This plate closes a geared motor's housing and carries the rotor's rear bearing and a brake. Depths run rearward from the housing's rear face; (x, z) is right and up from the axis, seen from the front.

- Housing: face 85 × 88, z from −45.5 to 42.5, with an arm to x = 111.5 and up to z = 19, and on both a tower from x = 20 to 71.5 (81.5 above z = 48), up to z = 96.5; bore 77.4, 2.5 deep, round a flush 74 mm stator. Lead port from x = 26 to 62, z ±11; an O-ring in the housing's face runs round bore and port. M4 threads: four at 45° on a 98 circle, others at (96, 3), (96, −29.5). M2.5 at (27.5, 55). Dowel 3 mm at (96, −13).
- Another cover takes z > 61.5, and z > 40 beyond x = 36 (corner radius 11).
- End turns: 4.3 deep, radius 34; leads exit towards +x.
- Bearing: 22 × 6, from depth 1; 1.6 mm spring behind, 50 N.
- Depth 10: 70 mm brake, 4.1 N m, M3 screws at radius 31, 30°/150°/270°; 3 mm high heads midway.
- Sensor cup, 77.37 outside, starts at 10.5; the cover's 82 mm bore at 10.
- Leads up to 1.9 mm cross at radius 36.5, −3° to −14°.
- Weatherproof; 100 yearly.

The plate must centre three things on one axis: itself in the housing, the bearing, and the sensor cup. I mill it from 6061-T6 plate and cut pilot, bearing seat and shaft passage in one set-up.

The body is 10 mm thick, hollowed from the front to a 5 mm web, which gives the end turns and their leads room. A 30 mm boss holds the bearing, and a 1.4 mm lip behind it backs the spring. The pilot is a 77.34 mm ring, 2 mm long, that passes round the stator.

At the rear a rim 4.5 mm long does two jobs: its 77.4 mm bore centres the cup, and its 81.9 mm outside carries the cover with an O-ring groove. The brake's screws thread through the web. At 4.1 N m each takes only 4.1 / (3 × 0.031) = 44 N sideways. Pockets 3.3 mm deep swallow the three heads between them. A slot passes the leads, and a 5 mm tab reaches up to the M2.5 screw.

The part in FreeCAD (millimetres):

```python
"""Rear plate. y runs rearward, and the housing's rear face lies at y = 87.5; x and z count from the axis."""

import math
import FreeCAD as App
import Part
from FreeCAD import Vector

CLEAR = {2: 2.4, 2.5: 2.9, 3: 3.4, 4: 4.5, 6: 6.6}
HEAD_BORE = {3: 6.2, 4: 7.6}
LEAD_IN = 0.5
EDGE = 0.3
SLIP = 0.03
REAMED = 0.02  # over the diameter of the dowel, which slides in
CORD_DEPTH = 1.15
CORD_WIDTH = 2.15


def polar(r, *angles, at=(0, 0)):
    return [(at[0] + r * math.cos(math.radians(a)), at[1] + r * math.sin(math.radians(a))) for a in angles]


def spaced(count, first=0):
    return [first + k * 360 / count for k in range(count)]


def grid(across, along):
    return [(a, b) for a in across for b in along]


def flipped(spots):
    """The brake's places, which count downward from the axis, in the plate's (x, z)."""
    return [(x, -y) for x, y in spots]


def box_corners(x0, x1, y0, y1, r=0):
    return [(x0, y0, r), (x1, y0, r), (x1, y1, r), (x0, y1, r)]


AXIS_HEIGHT = 45.5
HALF, BOTTOM, CORNER, BLEND = 42.5, -AXIS_HEIGHT, 5, 6.5
ARM_X, ARM_TOP = 111.5, 19
HOUSING_END = 87.5
BODY_END = 97.5
MOUNT_R = 49
TOWER_LEFT = 20
LEG_X = 71.5
TAB_TOP = 60.5
TAB_END = 92.5
TAB_RIGHT, TAB_LOW, TAB_R = 35, 39, 12  # stays 1 mm clear of the other cover
TAB_SCREWS = [((TOWER_LEFT + TAB_RIGHT) / 2, 55)]
POCKET_R = 5.5
PORT_X = 26
PORT_HALF = 11
REAR_SCREWS = polar(MOUNT_R, *spaced(4, 45))
REAR_ARM_SCREWS, REAR_DOWEL = grid((96,), (3, -29.5)), (96, -13)
REAR_SINK = 4.2
REAR_PILOT_D = 77.4
REAR_PILOT_ID = 74.4
REAR_PILOT_END = 85.5
REAR_SPIGOT_D = REAR_PILOT_D - 2 * SLIP
WEB, BOSS_D, CHANNEL_X = 92.5, 30, 62
LEAD_SLOT_W = 5
LEAD_SLOT = polar(36, -4, -13)
COVER_ID = 82
RIM_ID = 77.4
RIM_L = 4.5
RIM_LAND = 1.2
RIM_D, RIM_GROOVE_D = COVER_ID - 0.1, COVER_ID - 2 * CORD_DEPTH
DOWEL_D = 3
DOWEL_REAM = 4.5
DOWEL_DRILL = 5.5
REAR_BEARING = (10, 22, 6)
REAR_BEARING_AT = 88.5
WAVE_GAP = 1.6
BRAKE_HUB_AT = REAR_BEARING_AT + REAR_BEARING[2]
REAR_LIP_D = 19
BRAKE_R = 31
BRAKE_ANGLES = spaced(3, 90)
BRAKE_SCREWS = polar(BRAKE_R, *BRAKE_ANGLES)
POSTS = polar(BRAKE_R, *spaced(3, 30))
PACK_POCKET_D = 5.8
PACK_POCKET = 3.3


def cut_corner(x, z, dx, dz):
    """The two ends of a body corner's flat, the one on the upright side first."""
    return [(x, z + dz * CORNER), (x + dx * CORNER, z)]


LEFT_SIDE = [*cut_corner(-HALF, HALF, 1, -1)[::-1], *cut_corner(-HALF, BOTTOM, 1, 1), (ARM_X, BOTTOM), (ARM_X, ARM_TOP)]
PLATE_OUTLINE = [*LEFT_SIDE, (HALF, ARM_TOP, BLEND), *cut_corner(HALF, HALF, -1, -1)]
REAR_OUTLINE = [*LEFT_SIDE, (LEG_X, ARM_TOP, BLEND), (LEG_X, TAB_LOW), (TAB_RIGHT, TAB_LOW, TAB_R), (TAB_RIGHT, TAB_TOP), (TOWER_LEFT, TAB_TOP), (TOWER_LEFT, HALF, BLEND)]
CHANNEL = box_corners(PORT_X, CHANNEL_X, -PORT_HALF, PORT_HALF, POCKET_R)
RIM_END = BODY_END + RIM_L
RIM_GROOVE = RIM_END - RIM_LAND - CORD_WIDTH


def outline(y, corners):
    """The face at y through the corners (x, z) or (x, z, radius); rounded corners are square ones."""
    points = [Vector(c[0], y, c[1]) for c in corners]
    starts, mids, ends = [], [], []
    for k, c in enumerate(corners):
        p = points[k]
        r = c[2] if len(c) > 2 else 0
        a = (points[k - 1] - p).normalize()
        b = (points[(k + 1) % len(points)] - p).normalize()
        starts.append(p + a * r)
        mids.append(p + (a + b) * (r * (1 - math.sqrt(0.5))) if r else None)
        ends.append(p + b * r)
    edges = []
    for k in range(len(points)):
        if mids[k] is not None:
            edges.append(Part.Arc(starts[k], mids[k], ends[k]).toShape())
        edges.append(Part.LineSegment(ends[k], starts[(k + 1) % len(points)]).toShape())
    return Part.Face(Part.Wire(edges))


def pad(y, corners, depth):
    return outline(y, corners).extrude(Vector(0, depth, 0))


def cylinders(y, spots, d, depth):
    """Cylinders from y to the rear; a negative depth runs to the front."""
    return [Part.makeCylinder(d / 2, abs(depth), Vector(x, y, z), Vector(0, depth, 0)) for x, z in spots]


def disc(y, d, depth, bore=0):
    """A disc or ring on the axis."""
    shape = Part.makeCylinder(d / 2, depth, Vector(0, y, 0), Vector(0, 1, 0))
    if bore:
        shape = shape.cut(Part.makeCylinder(bore / 2, depth, Vector(0, y, 0), Vector(0, 1, 0)))
    return shape


def lead_slot(width):
    a, b = [Vector(x, WEB, z) for x, z in LEAD_SLOT]
    along = (b - a).normalize() * (width / 2)
    side = Vector(-along.z, 0, along.x)
    wire = Part.Wire([
        Part.LineSegment(a + side, b + side).toShape(),
        Part.Arc(b + side, b + along, b - side).toShape(),
        Part.LineSegment(b - side, a - side).toShape(),
        Part.Arc(a - side, a - along, a + side).toShape(),
    ])
    return Part.Face(wire).extrude(Vector(0, BODY_END - WEB, 0))


def mouth(y, d, size, way=1):
    """The 45 degree lead-in of a bore."""
    return Part.makeCone(d / 2 + size, d / 2, size, Vector(0, y, 0), Vector(0, way, 0))


def round_edges(shape, y, d):
    """The circles of diameter d that lie in the plane at y."""
    return [e for e in shape.Edges if isinstance(e.Curve, Part.Circle)
            and abs(e.Curve.Radius - d / 2) < 1e-3 and abs(e.Curve.Center.y - y) < 1e-3]


plate = pad(HOUSING_END, REAR_OUTLINE, TAB_END - HOUSING_END)
plate = plate.fuse(pad(HOUSING_END, PLATE_OUTLINE, BODY_END - HOUSING_END)).removeSplitter()

# Pilot into the housing, and rim for the cover with its O-ring groove
pilot = disc(REAR_PILOT_END, REAR_SPIGOT_D, HOUSING_END - REAR_PILOT_END)
pilot = pilot.makeChamfer(LEAD_IN, round_edges(pilot, REAR_PILOT_END, REAR_SPIGOT_D))
rim = disc(BODY_END, RIM_D, RIM_L, bore=RIM_ID)
rim = rim.makeChamfer(LEAD_IN, round_edges(rim, RIM_END, RIM_D))
rim = rim.cut(mouth(RIM_END, RIM_ID, EDGE, -1))
rim = rim.cut(disc(RIM_GROOVE, COVER_ID, CORD_WIDTH, bore=RIM_GROOVE_D))
plate = plate.fuse(pilot).fuse(rim).removeSplitter()

# Room for the end turns and their leads
plate = plate.cut(disc(REAR_PILOT_END, REAR_PILOT_ID, WEB - REAR_PILOT_END))
plate = plate.cut(pad(REAR_PILOT_END, CHANNEL, WEB - REAR_PILOT_END))
plate = plate.cut(lead_slot(LEAD_SLOT_W))

# Bearing boss
seat = REAR_BEARING_AT - LEAD_IN
plate = plate.fuse(disc(seat, BOSS_D, WEB - seat)).removeSplitter()
plate = plate.cut(disc(seat, REAR_BEARING[1], BRAKE_HUB_AT + WAVE_GAP - seat))
plate = plate.cut(mouth(seat, REAR_BEARING[1], LEAD_IN))
plate = plate.cut(disc(WEB, REAR_LIP_D, BODY_END - WEB))

# Holes
holes = [
    *cylinders(BODY_END, flipped(BRAKE_SCREWS), 3, WEB - BODY_END),
    *cylinders(BODY_END, flipped(POSTS), PACK_POCKET_D, -PACK_POCKET),
    *cylinders(HOUSING_END, REAR_SCREWS + REAR_ARM_SCREWS, CLEAR[4], BODY_END - HOUSING_END),
    *cylinders(BODY_END, REAR_SCREWS + REAR_ARM_SCREWS, HEAD_BORE[4], -REAR_SINK),
    *cylinders(HOUSING_END, TAB_SCREWS, CLEAR[2.5], TAB_END - HOUSING_END),
    *cylinders(HOUSING_END, [REAR_DOWEL], DOWEL_D + REAMED, DOWEL_REAM),
    *cylinders(HOUSING_END, [REAR_DOWEL], DOWEL_D - 0.2, DOWEL_DRILL),
]
for hole in holes:
    plate = plate.cut(hole)

result = plate.removeSplitter()
Part.show(result)
```
